A hook that cuts cord up to 4 mm with a pull and has no point to hurt anyone. It folds out of the butt of a handle on a 4.97 mm pivot; take that as datum, with the open tool along +x.

It shares its pivot with two other tools, and 1.9 mm of the stack's width is left for it, between 9 mm washers. A sprung lever works on its tang from the -y side. The lever's tooth is 1.80 mm wide at its tip, which lies at y = -5.2 from x = -2.25 to -0.45 when locked; its flanks lean 3° and 10°. The same tooth should hold the tool in when it is folded back by 180°, and it must be able to ride round the tang in between. A fingernail pulls the tool out from its -y side. Reach 45 mm at most. Wet use, 30,000 a year.

The hook opens back toward the hand, so a pull draws the cord in. Its mouth is about 6 mm wide and narrows to a rounded throat 33 mm from the pivot. The edge runs along the barb and round the throat, ground from one face at 35°; the throat's curves are kept open enough for a thin wheel. The outer end, at 41.9 mm, is broad and rounded. The grind starts 1.5 mm behind the barb's tip, which keeps its full 1.9 mm and is rounded to 0.5 mm. A grind that ran out through the tip would leave it under 0.2 mm thick, pointing back at the hand.

It is flat, so it is fine-blanked from 1.9 mm 420 stainless, which fills its place in the stack and can be hardened for the edge.

The tang is round, with a 6.5 mm radius for the tooth to ride on. Its notch is 1.80 mm wide at the tooth's tip, the same as the tooth, and 0.4 mm deeper, so that the flanks lock and not the floor. The flanks close by only 0.12 mm per millimetre of depth, so the width is held within 0.04 mm either way, which fine-blanking does and plain blanking doesn't. That moves the tooth by 0.32 mm at most: the widest notch still keeps it off the floor, and in the narrowest it stands 0.6 mm deep. In a notch 0.15 mm wider than the tooth, it would meet the floor with 0.10 mm of play left, and the tool's outer end would shake by about 0.8 mm. A shallow ramp on the opposite side holds the tool folded. An undercut about 16 mm out takes the fingernail.

The model, in CadQuery:

```python
"""Cord cutter."""

from math import cos, radians, tan
import cadquery as cq

BLADE_T = 2.28
OPENER_T = 1.9
RUN_OUT = 0.5  # a bevel runs on so far past the ends of its edge
BORE = 5
CAM_R, TOOTH_Y, NOTCH_Y, TOOTH = 6.5, -5.2, -4.8, [(-2.25, 3), (-0.45, 10)]  # each flank: x at the tooth's tip, and its lean; the notch is as wide there as the tooth, within 0.04


def flank(side, y):
    x, lean = TOOTH[side]
    return x + (TOOTH_Y - y) * tan(radians(lean)), y


DETENT = [(4, 4.7, 10), (0.95, 4.7, 0.5), (-3.46, 7.3, 4.6), (-CAM_R, 1.62, CAM_R - 0.1)]
CORD_CUTTER = [(9.5, 4, 3), *DETENT, (-CAM_R, -4.45, CAM_R - 0.02), flank(0, -6.12), (*flank(0, NOTCH_Y), 0.2), (*flank(1, NOTCH_Y), 0.2), (*flank(1, -7.3), 0.2),
               (17.1, -7.2, 0.6), (15.6, -4.7, 0.8), (17.7, -3.9, 2), (22.3, -5.9, 4), (41.9, -1.2, 2), (41.9, 2, 2.5), (34, 6.5, 6), (29.4, 6.4, 0.5),
               (33.4, 2.8, 2), (33.2, -0.1, 1.5), (21, 1.3, 50), (14, 2.9, 15), (10.7, 4, 1)]
CORD_BEVELS = [([(31.5, 4.59), (33.05, 3.2), (33.4, 2.3), (33.3, 0.85), (32.5, -0.05), (31, 0.1)], 0, 35)]  # along the barb and round the throat; with its run-out it starts 1.5 behind the barb's tip


def outline(corners):
    """A closed profile; a corner's third number is its radius."""
    points = [cq.Vector(c[0], c[1], 0) for c in corners]
    profile = cq.Workplane("XY")
    for i, p in enumerate(points):
        radius = corners[i][2] if len(corners[i]) > 2 else 0
        a = (p - points[i - 1]).normalized()
        b = (points[(i + 1) % len(points)] - p).normalized()
        half = a.getAngle(b) / 2
        setback = radius * tan(half)
        start = p - a * setback
        profile = profile.lineTo(start.x, start.y) if i else profile.moveTo(start.x, start.y)
        if radius:
            middle = p + (b - a).normalized() * (radius / cos(half) - radius)
            end = p + b * setback
            profile = profile.threePointArc((middle.x, middle.y), (end.x, end.y))
    return profile.close()


def bevel(edge, z, angle):
    """What the wheel takes off: the metal lies left of the edge and rises from z."""
    points, slope = [cq.Vector(*p, z) for p in edge], tan(radians(angle))
    ways = [(b - a).normalized() for a, b in zip(points, points[1:])]
    points[0], points[-1] = points[0] - ways[0] * RUN_OUT, points[-1] + ways[-1] * RUN_OUT
    reach, sections = BLADE_T / abs(slope), []
    for p, a, b in zip(points, [ways[0], *ways], [*ways, ways[-1]]):
        inward = cq.Vector(0, 0, 1).cross(a + b) * (1 / (1 + a.dot(b)))
        triangle = [p + inward * n + cq.Vector(0, 0, h * slope) for n, h in ((-0.3, -0.3), (reach, reach), (-0.3, reach))]
        sections.append(cq.Wire.makePolygon(triangle, close=True))
    return cq.Solid.makeLoft(sections, True)


tool = (
    outline(CORD_CUTTER)
    .extrude(OPENER_T)
    .cut(cq.Workplane("XY").circle(BORE / 2).extrude(OPENER_T))
)
for b in CORD_BEVELS:
    tool = tool.cut(cq.Workplane(obj=bevel(*b)))

result = tool
```
